- Four of these hold a quadcopter's rear deck above its main plate; 12,000 a year.
- Distance from plate to deck: 28 mm, the same at all four.
- Below: a 2.5 mm plate, with an M3 x 8 screw coming up through it.
- Above: a 2 mm deck, with an M3 x 8 screw coming down.
- A flexible antenna mount is pushed over two of the posts. Its holes are 4.7 mm and must grip.
- Worst load: someone lifts the loaded aircraft by this deck, 30 N, possibly sideways and on one post.
- Outdoor use; every gram counts.

A plain 5 mm round bar does the job: it stretches the mount's 4.7 mm holes by 0.3 mm, and leaves a 1 mm wall round an M3 thread.

The weakest section is the threaded end. If one post took the whole 30 N sideways at the far end, the stress would be 30 N x 28 mm / 10.7 mm³ = 79 MPa. Aluminium 6061-T6 yields at about 275, so steel would only add weight.

The screws reach 5.5 mm into the lower end and 6 mm into the upper. Threads 7 mm deep take both without bottoming, with drilled holes 9 mm deep for the tap. That leaves 10 mm solid in the middle, and makes both ends alike, so a post can't be fitted upside down. A 0.3 mm chamfer breaks each edge and helps the mount slide on. The posts are turned from bar, tapped and anodised.

CAD program (OpenSCAD, mm):

```openscad
// Rear post.

$fn = 96;

POST_D = 5;
REAR_POST_L = 28;
POST_THREAD = 7;
POST_DRILL = 9;
POST_CHAMFER = 0.3;
length = REAR_POST_L;
eps = 0.01;

module post() {
    r = POST_D / 2;
    rotate_extrude()
        polygon([
            [0, 0],
            [r - POST_CHAMFER, 0],
            [r, POST_CHAMFER],
            [r, length - POST_CHAMFER],
            [r - POST_CHAMFER, length],
            [0, length]
        ]);
}

module threaded_hole() {
    translate([0, 0, -eps]) {
        cylinder(r = 1.5, h = POST_THREAD + eps);  // M3
        cylinder(r = 1.25, h = POST_DRILL + eps);
    }
}

difference() {
    post();
    threaded_hole();
    translate([0, 0, length])
        mirror([0, 0, 1])
            threaded_hole();
}
```
